Each folding propeller blade on our crop sprayer needs a pivot. At full speed the blade pulls sideways on it with 2.5 kN, and lifts with 65 N. The blade swings only when it is folded by hand or straightened by spin.

Take heights from the underside of the hub plate:

- Hub plate: 0 to 6 mm, aluminium, 10 mm hole.
- Blade root: 7 to 16 mm, 10.2 mm hole.
- Washers and a disc spring fill the rest, with holes of 10.2 mm.
- Clamp plate: 17.35 to 20.35 mm, aluminium, 10 mm hole. It ties this pivot to the opposite blade's.

An M6 x 12 bolt with a 1.6 mm washer comes from above and holds the clamp down. It is tightened to 7 N m, and none of that may squeeze the blade. Under the hub plate 3.5 mm is free. It gets wet with spray. 6,000 a year.

The bolt must be tight while the blade stays free, so the pivot is a tube that takes the tightening itself. It ends at 20.35 mm, flush with the clamp. The bolt screws into its M6 thread and tightens its washer against that end.

It is turned from stainless 303. The lowest part is 10.04 mm, pressed into the hub plate. Above that it is 9.95 mm, so the blade turns and the clamp slips on. A 13 x 1.5 mm flange under the hub plate stops lift from drawing it out.

Both plates are needed. Held by the hub plate alone, the pivot would bend with 2.5 kN x 5.5 mm = 13.8 N m. Over a section of 84 mm³ that is 164 MPa. With the clamp sharing the pull, the moment is about 7 N m and the stress 84 MPa.

The part in FreeCAD (millimetres):

```python
"""Blade bush. Its origin lies on the hub plate's underside; it is tapped M6."""

import FreeCAD as App
import Part
from FreeCAD import Vector

BELL_TOP = 40
HUB_T = 6
CLAMP_T = 3
BUSH_D, BUSH_PRESS, BUSH_PLAY, BUSH_FLANGE, WASHER_T, UPPER_WASHER_T = 10, 0.04, 0.05, (13, 1.5), 1, 0.5
DISC_FITTED = 0.85
BLADE_ROOT_T = 9
BLADE_Z = BELL_TOP + HUB_T + WASHER_T + BLADE_ROOT_T / 2
CLAMP_Z = BLADE_Z + BLADE_ROOT_T / 2 + UPPER_WASHER_T + DISC_FITTED


def turned(profile):
    """Revolves a profile of (radius, length) points about the Z axis."""
    points = [Vector(r, 0, z) for r, z in profile]
    section = Part.Face(Part.makePolygon(points + points[:1]))
    return section.revolve(Vector(0, 0, 0), Vector(0, 0, 1), 360)


BUSH_L, R_JOURNAL, R_BUSH_SEAT = CLAMP_Z + CLAMP_T - BELL_TOP, (BUSH_D - BUSH_PLAY) / 2, (BUSH_D + BUSH_PRESS) / 2
BUSH_OUTSIDE = [(R_JOURNAL - 0.3, BUSH_L), (R_JOURNAL, BUSH_L - 0.3), (R_JOURNAL, HUB_T), (R_BUSH_SEAT, HUB_T - 0.5), (R_BUSH_SEAT, 0), (BUSH_FLANGE[0] / 2, 0), (BUSH_FLANGE[0] / 2, -BUSH_FLANGE[1])]
profile = [(3, BUSH_L), *BUSH_OUTSIDE, (3, -BUSH_FLANGE[1])]

result = turned(profile)
Part.show(result)
```
